- Job: upper half of a pool cleaner's hull. It ducts three pumps and ties tray, handle and motor unit together.
- Datum: pool floor z = 0, x along travel, centreline y = 0; mm.
- Tray: seam z = 67, 324 wide, with a lip 4.5 high set in 1.65. Its barbs reach from y = ±160.3 to ±163.1, undersides at z = 61, within x = ±13 to ±26. The owner frees them by hand.
- Impellers: 39.3 across, z = 104 to 116, at (66, 0) and (-46, ±27).
- Motor unit: screwed up at z = 107 at (-52, ±70) and (62, ±72). Its neck, 57.7 x 27.5 at z = 118, centred on x = 12.3, rises through.
- Deck screws: (-10, ±34), (30, ±31), z = 140. Handle screws: (-24, ±69), (42, ±67), (73, ±54), z = 130.5.
- Filter rim: 4.9 to 7.9 in from the hull's edge, top at z = 73, may lift 0.2.
- Knob's spindle: 9.1 across at the roof, turns at (-54, 0). Outlet frames: pegs 2.3 across at (±88, ±30.8), down to z = 117.5.
- Lift: 80 N through the handle. No air may stay trapped.
- Sun and chlorine; 50,000 a year.

Everything meets here, so position matters most. One injection moulding in ASA, 3 thick, holds all the seats in one tool and stands sun.

The pump throats are 41 across at the top, which leaves 0.9 to 1.0 round the impellers. The opening for the unit's neck has about 0.15 of play a side and so centres the impellers. The throats hang 14 below the roof and would trap air round them; three 5 mm holes release it. Alone they would leave air elsewhere: under the raised shoulders the inside reaches about z = 123, 6 above those holes; under the ridge outside each shoulder it reaches about z = 115, behind a valley 2 to 4 lower; and the towers' blind bores reach z = 137.5. So each shoulder and each ridge has four 3 mm holes along its crest, one in each part between the roof's ribs, and each tower has a notch 2 wide in its side, from the top to 1.5 below the seat of the screw's head, which opens the end of the bore. A groove under the head would lead only to the 0.2 round the screw's shank. Two deck towers end in a ring that fits closely round the deck's boss; there the notch also cuts through the ring. The 5 mm holes, the 3 mm holes and the notches let the pumps draw some water past the filter; together they open about 200 mm², a thirteenth of two throats.

Hollow towers carry deck and handle, and their screws enter from below. An unbroken wall ends at z = 73.2 and stops the filter's rim. The channel outside it, about 2 wide, would also keep air, up to about z = 80 and near the nose 83, so eighteen 2 mm holes open it from above: one in each part between its ribs, and two in the parts at nose and tail, which are highest at both ends.

The tray is held by a tab on each side, 58 wide and 1.4 thick, flared outward for the fingers. Slits up to z = 79 let it bend. Each tab has two hooks 13 wide, so 80 N puts 20 N on each if they share evenly. Their faces lean back 10 degrees, and the load draws them shut.

CAD program (build123d, mm):

```python
"""Shell."""

import functools
import math
from build123d import *

WALL, SHELL_WALL = 2.5, 3
SEAM = 67
RIM_TOP = 80
PLATE = 120
HALF_WIDTH = 162
SHELL_RIM = [(166.5, 0), (157.5, 30), (154, 36.5), (118.5, 105.5), (65, HALF_WIDTH), (-65, HALF_WIDTH), (-118.5, 105.5), (-156.5, 31), (-154.8, 25), (-160, 0)]
SHELL_BENDS = [24, 2, 2, 45, 30, 30, 45, 1.5, 1.5, 22]
SHELL_FLANK = [(160, 0, 82.5), (152.5, 32, 83), (149, 41, 85), (113.5, 97.5, 91.5), (63, 143.5, 99), (-57, 136.5, 100), (-103.5, 93.5, 97.5), (-137, 39.5, 95.5), (-140, 30, 89.5), (-143, 0, 88.5)]
SHELL_SHOULDER = [(152, 0, 86.5), (146, 35, 86.5), (143, 45, 90), (107, 90, 103), (60, 125.5, 117), (-50, 111.5, 118.5), (-88, 82, 114), (-118, 48, 110.5), (-120, 35, 104), (-122, 0, 103.5)]
SHELL_RIDGE = [(142, 0, 91.5), (138, 37, 91), (136, 46, 94.5), (103, 81, 106), (61, 107, 118), (-37, 92, 119), (-76, 70, 115.5), (-110, 46.5, 112.5), (-113, 36, 109), (-114, 0, 109)]
SHELL_VALLEY = [(113, 0, 108), (112, 41, 107.5), (116, 50, 107), (96, 75, 106.5), (57, 100, 112.5), (-36, 87, 117.5), (-73, 66, 116), (-104, 44, 116.5), (-107.5, 36, 114.5), (-108, 0, 114.5)]
SHELL_CROWN = [(105.5, 0, 120), (105, 39, 120), (100, 47, 121), (79, 62, 124), (53, 78, 127.5), (-35, 76, 125), (-68, 60, 120.8), (-98, 41.5, 120.6), (-104, 35.5, 120.2), (-104.5, 0, 120.2)]
SHELL_PLATE = [(102, 0), (101.5, 36), (94, 41), (71, 51), (49, 61), (-35, 62), (-65, 57.5), (-95, 40), (-101, 35), (-101.5, 0)]
SHELL_CREASES = [0, 0, 20, 0, 0, 0, 3, 0]
LIP_INSET, LIP_H, LIP_PLAY = 1.65, 4.5, 0.3  # the tray's lip in the shell's rebate
LARGE = (3.5, 13, 2.9, 3.9, 7.2)
TOWER_D, TOWER_BORE = 12, 7.8
HANDLE_SCREWS = [(-24, 69), (42, 67), (73, 54)]
HANDLE_SEAT = 130.5
DECK_SCREWS, DECK_SEAT, DECK_GATE = [(-10, 34), (30, 31)], 140, (9, 53.2)
UNIT_SCREWS, UNIT_SEAT, UNIT_PILOT_ENDS = [(-52, 70), (62, 72)], 107, (119, 121.5)
DECK_SPIGOTS, SPIGOT_H = [DECK_SCREWS[0], (DECK_SCREWS[1][0], -DECK_SCREWS[1][1])], 1.8  # two towers take the deck's bosses and locate it
TAB_HALF, TAB_SLIT, TAB_ROOT, TAB_KNEE, TAB_END, TAB_T, TAB_FLARE = 29, 1.8, 79, 62.2, 57, 1.4, 2.85
TAB_INNER, TAB_OUTER = HALF_WIDTH - TAB_T, HALF_WIDTH + TAB_FLARE
CATCH = 60.2
CATCH_ANGLE = 10
HOOK_X = (13, 26)
ROOF_RIBS = (-18, 0, 18)
ROOF_RIB_UNDER = 106
RIM_RIBS = [(46, 155, 83), (94, 125, 38), (128, 76, 29), (150, 32, 8)]  # x, y and heading in one quarter
PUMPS = {"front": (66, 0), "left": (-46, 27), "right": (-46, -27)}
THROAT_D = 41
THROAT_END = 103
VENTS, VENT_D = [(-30, 0), (48, 33)], 5  # the air round the throats leaves by these and through the deck above, so that the cleaner sinks
CREST_VENTS, CREST_VENT_D = [(43, 76), (14, 76), (-4, 76), (-21, 77), (22, 102), (4, 99), (-14, 96), (-21.5, 94.5)], 3  # shoulder, then ridge: one in each part between the roof's ribs
RIM_VENTS, RIM_VENT_D = [(153, 28), (147, 39.5), (125.4, 80.2), (90.6, 127.7), (36, 157.1), (-90.6, 127.7), (-125.2, 80.2), (-148.4, 36.2), (-150.6, 28)], 2  # over the channel outside the filter's wall
FRAME_PEG = (-88, 30.8)
KNOB_X = -54
LID_TOP = 91
MAST_X = (-17, 41.6)
MAST_HALF = 14.2
MAST_PLAY = 0.15
FILTER_TOP = 73
FILTER_LIFT = 0.2
FILTER_SEAT = (5.5, 7.2)


def level(plan, z):
    return [(x, y, z) for x, y, *_ in plan]


def both_sides(half):
    """A whole ring from its left half."""
    return [Vector(p) for p in half] + [Vector(x, -y, z) for x, y, z in half[::-1] if y]


def grown(half, by):
    """A half ring moved outward in plan, at the same heights."""
    ring, out = both_sides(level(half, 0)), []
    for i, (x, y, *z) in enumerate(half):
        a, b = ((q - p).normalized().cross(Vector(0, 0, 1)) for p, q in ((ring[i - 1], ring[i]), (ring[i], ring[(i + 1) % len(ring)])))
        shift = (a + b) * (by / (1 + a.dot(b)))
        out.append((x + shift.X, y and y + shift.Y, *z))
    return out


def inside(halves, wall):
    """The rings of the face that lies one wall inside a skin listed from the bottom up; the first and last ring don't stay level with their caps."""
    rings, out = [both_sides(h) for h in halves], []
    for j, ring in enumerate(rings):
        row = []
        for i, p in enumerate(ring[:len(halves[j])]):
            along = [p - ring[i - 1], ring[(i + 1) % len(ring)] - p]
            across = [rings[k + 1][i] - rings[k][i] for k in (j - 1, j) if 0 <= k < len(rings) - 1]
            normals = [b.cross(a).normalized() for a in along for b in across]
            shift = sum(normals, Vector()).normalized()
            for _ in range(8):
                shift += sum((n * (1 - n.dot(shift)) for n in normals), Vector()) / len(normals)
            q = p + shift * wall
            row.append((q.X, p.Y and q.Y, q.Z))
        out.append(row)
    return out


def blended(points, setbacks, closed):
    """Control points of parabolic spans: straight from corner to corner, rounded at each."""
    def toward(i, k):
        way = points[k] - points[i]
        return points[i] + way * min(setbacks[i] / way.length, 0.94 * setbacks[i] / (setbacks[i] + setbacks[k]))

    runs = [[toward(i, i - 1), p, toward(i, (i + 1) % len(points))] if setbacks[i] else [p] for i, p in enumerate(points)]
    ends = runs[:1] if closed else []
    out = [p for run, after in zip(runs, runs[1:] + ends) for p in (*run, (run[-1] + after[0]) / 2)]
    return out + (runs[0][:1] if closed else runs[-1])


def outline(half, bends):
    return blended(both_sides(half), bends + [b for b, p in zip(bends[::-1], half[::-1]) if p[1]], True)


def flat(ring):
    spans = [ring[i:i + 3] for i in range(0, len(ring) - 1, 2)]
    return Face(Wire([Edge.make_bezier(*span) for span in spans]))


def skin(halves, bends, creases=None, hoop=False):
    """A solid through the rings, with flat ends; a hoop runs from its last ring back to its first."""
    rings = [outline(h, bends) for h in halves]
    net = [blended(column, creases or [0] * len(rings), hoop) for column in zip(*rings)]
    faces = [Face.make_bezier_surface([column[j:j + 3] for column in net[i:i + 3]]) for i in range(0, len(net) - 1, 2) for j in range(0, len(net[0]) - 1, 2)]
    return Solid(Shell(faces if hoop else [*faces, flat(rings[0]), flat(rings[-1])])).fix()


def hollow(rings, wall, floor, roof):
    """The rings of a skin's room, between two levels."""
    first, *middle, last = inside(rings, wall)
    return [level(first, floor), *middle, level(last, roof)]


SHELL_RINGS = [level(SHELL_RIM, SEAM), level(grown(SHELL_RIM, -0.7), RIM_TOP), SHELL_FLANK, SHELL_SHOULDER, SHELL_RIDGE, SHELL_VALLEY, SHELL_CROWN, level(SHELL_PLATE, PLATE)]


def rim_band(low, high, inset, lean):
    """A slice of the body's plan, set in from the rim; its top is smaller by lean."""
    return skin([level(grown(SHELL_RIM, -inset), low), level(grown(SHELL_RIM, -inset - lean), high)], SHELL_BENDS)


def shell_skin(wall=0.0):
    return skin(hollow(SHELL_RINGS, wall, SEAM - 1, PLATE - wall) if wall else SHELL_RINGS, SHELL_BENDS, SHELL_CREASES)


def paired(spots):
    return [(x, side * y) for x, y in spots for side in ((1, -1) if y else (1,))]


def quartered(spots):
    return paired([(side * x, y) for x, y in spots for side in (1, -1)])


def polygon(points, r=0.0):
    face = Face(Wire.make_polygon(points))
    return face.fillet_2d(r, face.vertices()) if r else face


def oblong(x0, x1, y0, y1, r=0.0):
    return polygon([(x0, y0), (x1, y0), (x1, y1), (x0, y1)], r)


def centred(length, width, r=0.0):
    return oblong(-length / 2, length / 2, -width / 2, width / 2, r)


def mast_plan(out):
    return oblong(MAST_X[0] - out, MAST_X[1] + out, -MAST_HALF - out, MAST_HALF + out, 6 + out)


def tapered(face, root, tip, draft=1.0):
    """The face, drawn from height root to height tip, and narrowing on the way."""
    face, way = Pos(0, 0, root) * face, Vector(0, 0, tip - root)
    face = face if face.normal_at().dot(way) > 0 else -face
    return Solid.extrude_taper(face, way, draft) if draft else Solid.extrude(face, way)


def pad(face, root, tip, draft=1.0, at=(Location(),), mode=Mode.ADD):
    solid = tapered(face, root, tip, draft)
    add([place * solid for place in at], mode=mode)


def pocket(face, mouth, floor, draft=1.0, at=(Location(),)):
    pad(face, mouth, floor, draft, at, Mode.SUBTRACT)


def boss(spots, d, root, tip, draft=1.0, mode=Mode.ADD):
    """Round bosses, d across at the tip."""
    h, way = abs(tip - root), (0, 0, tip - root)
    planes = [Plane((x, y, root), z_dir=way) for x, y in spots]
    add([Solid.make_cone(d / 2 + h * math.tan(math.radians(draft)), d / 2, h, p) if draft else Solid.make_cylinder(d / 2, h, p) for p in planes], mode=mode)


def bore(spots, d, mouth, floor, draft=0.0):
    boss(spots, d, mouth, floor, draft, Mode.SUBTRACT)


def pilot(spots, screw, mouth, floor):
    """Cored holes for a screw that cuts its own thread."""
    bore(spots, screw[2] - 0.1, mouth, floor, 0.52)


def across(profile, half):
    """A profile in (x, z), drawn out along y to each side."""
    return Solid.extrude(Plane.XZ.offset(-half) * profile, (0, -2 * half, 0))


def places(spots):
    return [Pos(x, y) for x, y in spots]


ENDS = [Location(), Rot(0, 0, 180)]
RIB_PLACES = [Pos(sx * x, sy * y) * Rot(0, 0, sx * sy * heading) for x, y, heading in RIM_RIBS for sx in (1, -1) for sy in (1, -1)]


def hook_notch(side):
    """The room over one hook of the left tab; it opens to that end of the tab."""
    back, slope = TAB_OUTER - TAB_T + 0.05, math.tan(math.radians(CATCH_ANGLE))
    plan = polygon([(back, CATCH - 0.1), (back, TAB_KNEE + 0.1), (TAB_INNER + 0.25, SEAM), (back - 6, SEAM), (back - 6, CATCH - 0.1 + 6 * slope)])
    notch = Plane.YZ * tapered(plan, TAB_HALF, HOOK_X[0] - 1, 0.55)
    return notch if side > 0 else notch.mirror(Plane.YZ)


def latch_tab():
    back, tip = TAB_OUTER - TAB_T - 0.2, TAB_INNER + 0.05
    with BuildPart() as hooks:
        with BuildSketch(Plane.YZ):
            Polygon((back + 0.6, CATCH + 1), (tip, CATCH + 1), (tip + 0.03, CATCH - 0.2), (back + 0.1, TAB_END), (back + 0.6, TAB_END), align=None)
        extrude(amount=TAB_HALF, both=True)
        pad(centred(HOOK_X[1] - HOOK_X[0], 12), CATCH + 1, TAB_END, 1, places([(side * sum(HOOK_X) / 2, back) for side in (1, -1)]), Mode.INTERSECT)
    with BuildPart() as tab:
        with BuildSketch(Plane.YZ):
            Polygon((TAB_INNER, SEAM), (back, TAB_KNEE), (back + 0.1, TAB_END), (TAB_OUTER - 0.1, TAB_END), (TAB_OUTER, TAB_KNEE), (HALF_WIDTH, SEAM), align=None)
        extrude(amount=TAB_HALF, both=True)
        face = polygon([(-TAB_HALF - 0.5, SEAM + 6), (-TAB_HALF + 0.8, TAB_END), (TAB_HALF - 0.8, TAB_END), (TAB_HALF + 0.5, SEAM + 6)], 3)
        add(across(face, 200), mode=Mode.INTERSECT)
        add(hooks.part)
        add([hook_notch(side) for side in (1, -1)], mode=Mode.SUBTRACT)
    return tab.part


def latch_slits():
    return [end * Pos(side * (TAB_HALF + TAB_SLIT / 2), HALF_WIDTH - 1.8) * tapered(centred(TAB_SLIT, 5.4), SEAM, TAB_ROOT, 3) for end in ENDS for side in (1, -1)]


@functools.cache
def make_shell():
    pumps, roof = list(PUMPS.values()), PLATE - SHELL_WALL
    seat, mast = FILTER_TOP + FILTER_LIFT, MAST_PLAY - (PLATE - 2 - LID_TOP) * math.tan(math.radians(1))
    with BuildPart() as room:
        add(shell_skin(SHELL_WALL))
        add(rim_band(seat, RIM_TOP + 12, FILTER_SEAT[0], -0.25) - rim_band(seat - 1, RIM_TOP + 13, FILTER_SEAT[1], 0.25), mode=Mode.SUBTRACT)  # the filter's outer rim seals on this wall
        boss(pumps, THROAT_D + 4.4, PLATE, THROAT_END, mode=Mode.SUBTRACT)
        boss(paired(UNIT_SCREWS), LARGE[4], PLATE + 10, UNIT_SEAT, mode=Mode.SUBTRACT)
        pocket(oblong(-0.95, 0.95, MAST_HALF + 2, HALF_WIDTH), PLATE + 10, ROOF_RIB_UNDER, 0.6, [end * Pos(x, 0) for end in ENDS for x in ROOF_RIBS])
        pocket(centred(12, 1.9), RIM_TOP + 14, seat + 0.5, 0.6, RIB_PLACES)
    with BuildPart() as shell:
        add(shell_skin())
        boss(paired(HANDLE_SCREWS), TOWER_D, PLATE - 1, HANDLE_SEAT)
        boss(paired(DECK_SCREWS), TOWER_D, PLATE - 1, DECK_SEAT)
        boss(DECK_SPIGOTS, TOWER_D - 0.4, DECK_SEAT, DECK_SEAT + SPIGOT_H)
        bore(DECK_SPIGOTS, LARGE[4] + 0.2, DECK_SEAT + SPIGOT_H, DECK_SEAT, 1)
        bore(DECK_SPIGOTS, LARGE[4] + 0.2, DECK_SEAT + SPIGOT_H, DECK_SEAT + SPIGOT_H - 0.7, 40)
        add(room.part, mode=Mode.SUBTRACT)
        add(rim_band(SEAM - 1, SEAM + LIP_H + 0.4, LIP_INSET - LIP_PLAY - 0.05, 0.3), mode=Mode.SUBTRACT)  # rebate for the tray's lip
        pocket(oblong(-TAB_HALF - 1.5, TAB_HALF + 1.5, TAB_INNER - 3.2, TAB_INNER), SEAM, TAB_ROOT, 3, ENDS)
        add(latch_slits(), mode=Mode.SUBTRACT)
        add([end * latch_tab() for end in ENDS])
        bore(pumps, THROAT_D, THROAT_END, PLATE, 0.6)
        bore(pumps, THROAT_D, THROAT_END, THROAT_END + 1.5, 35)  # bell mouths
        for spots, top in ((HANDLE_SCREWS, HANDLE_SEAT), (DECK_SCREWS, DECK_SEAT)):
            bore(paired(spots), TOWER_BORE, roof - 1, top - WALL, 1)
            bore(paired(spots), LARGE[3], top - WALL, top)
            pocket(oblong(3.5, 7, -1, 1), top + SPIGOT_H, top - WALL - 1.5, 1, places(paired(spots)))  # notch that lets the air out of the tower's bore
        for spot, end in zip(UNIT_SCREWS, UNIT_PILOT_ENDS):
            pilot(paired([spot]), LARGE, UNIT_SEAT, end)
        pocket(mast_plan(mast), roof, PLATE, 0)  # the mast, which is the motor unit's neck, is the pilot that centres the impellers in their throats
        pocket(mast_plan(mast + 1), roof, roof + 1.2, 45)
        pocket(centred(6, 5), PLATE, PLATE - 0.6, 0, places([DECK_GATE]))  # room for the deck's gate mark
        bore([(KNOB_X, 0)], 9.7, roof, PLATE)
        bore(paired(VENTS), VENT_D, roof, PLATE)
        bore(paired(CREST_VENTS), CREST_VENT_D, ROOF_RIB_UNDER, HANDLE_SEAT)
        bore(paired(RIM_VENTS), RIM_VENT_D, RIM_TOP - 3, RIM_TOP + 12)
        bore(quartered([FRAME_PEG]), 2.5, roof, PLATE)
    return shell.part


result = make_shell()
```
